- Holds a breaker's spring-loaded cradle until the trip bar turns. Needed: 3,000 a year.
- Datum: the trip bar's axis, and the plane through it on which this part's front face lies.
- Fixed to the bar by two 2.5 mm rivets on the axis, at x = ±4.
- The cradle's nose is a flat steel edge at least 15 mm wide, 11.0 mm from the axis. It reaches 0.8 mm behind the plane and pushes toward the axis with 40 N when the contacts are closed, up to 105 N while they are being closed.
- Two frame edges lie in the same plane, from x = 13.3 to 14.8 on each side, 6 to 13 mm from the axis.
- The bar can turn 8° to release. The bite must not vary with the bar's moulding.
- Greased, indoors, 5,000 operations.

The bite decides when the breaker trips, so this part takes its rest position from the frame, not from the moulded bar. It is a T of 1.5 mm sheet: a body 16 mm wide on the rivets, and ears 29.6 mm across that land on the two frame edges. With the ears seated, exactly the nose's 0.8 mm is caught.

The working edge lies 10.92 mm from the axis, 0.08 mm clear of the nose. The push passes within 0.8 mm of the axis, so it hardly turns the bar. Release takes 0.8 / 10.9, about 4°, half of the swing available.

Pressure is low: 105 N over 15 x 0.8 mm is about 9 MPa. Wear and friction matter more. The DC01 blank is therefore laser cut with stock on the edge, case-hardened, ground and blackened.

The part in build123d (millimetres):

```python
"""Latch."""

from build123d import *

ADD = Mode.ADD
CUT = Mode.SUBTRACT
T = 1.5
DRAFT = 1
SEAM = 62
TRIP_BAR = (-33, SEAM)
FRAME_X = 13.3
NOSE = (TRIP_BAR[0] - 0.8, 51)  # the cradle's edge under the latch
BAR_RIVETS = (-4, 4)
LATCH_L = SEAM - NOSE[1] - 0.08


def drafted(sketch, z0, z1, mode=ADD, draft=DRAFT):
    """The sketch at z0, narrowing toward z1."""
    for face in sketch.faces():
        face = face if face.normal_at().Z > 0 else -face
        solid = extrude(face, abs(z1 - z0), taper=draft, mode=Mode.PRIVATE)
        add(Pos(Z=z0) * (solid if z1 > z0 else solid.mirror(Plane.XY)), mode=mode)


def block(x0, x1, y0, y1, z0, z1, mode=ADD, r=0, draft=DRAFT):
    with BuildSketch() as plan, Locations(((x0 + x1) / 2, (y0 + y1) / 2)):
        Rectangle(abs(x1 - x0), abs(y1 - y0))
        if r:
            fillet(plan.vertices(), r)
    drafted(plan.sketch, z0, z1, mode, draft)


def rod(points, d, lo, hi, mode=ADD, plane=Plane.XY):
    with BuildSketch(plane.offset(lo)) as plan, Locations(*points):
        Circle(d / 2)
    extrude(plan.sketch, hi - lo, dir=plane.z_dir, mode=mode)


def holes(points, d, plane=Plane.XY):
    rod(points, d, -500, 500, CUT, plane)


def slab(x0, x1, y0, y1, z0, z1, mode=ADD, r=0):
    block(x0, x1, y0, y1, z0, z1, mode, r, draft=0)


def trip_plate(length, t=T):
    with BuildPart() as p:
        slab(-8, 8, -length, 4, 0, t, r=1)
        holes([(x, 0) for x in BAR_RIVETS], 2.6)
    return p.part


stock = 0

with BuildPart() as p:
    add(trip_plate(LATCH_L))
    slab(-FRAME_X - T, FRAME_X + T, -LATCH_L - stock, 4 - LATCH_L, 0, T, r=1)  # ears rest on the frame's edges, which set the bite

result = p.part
```
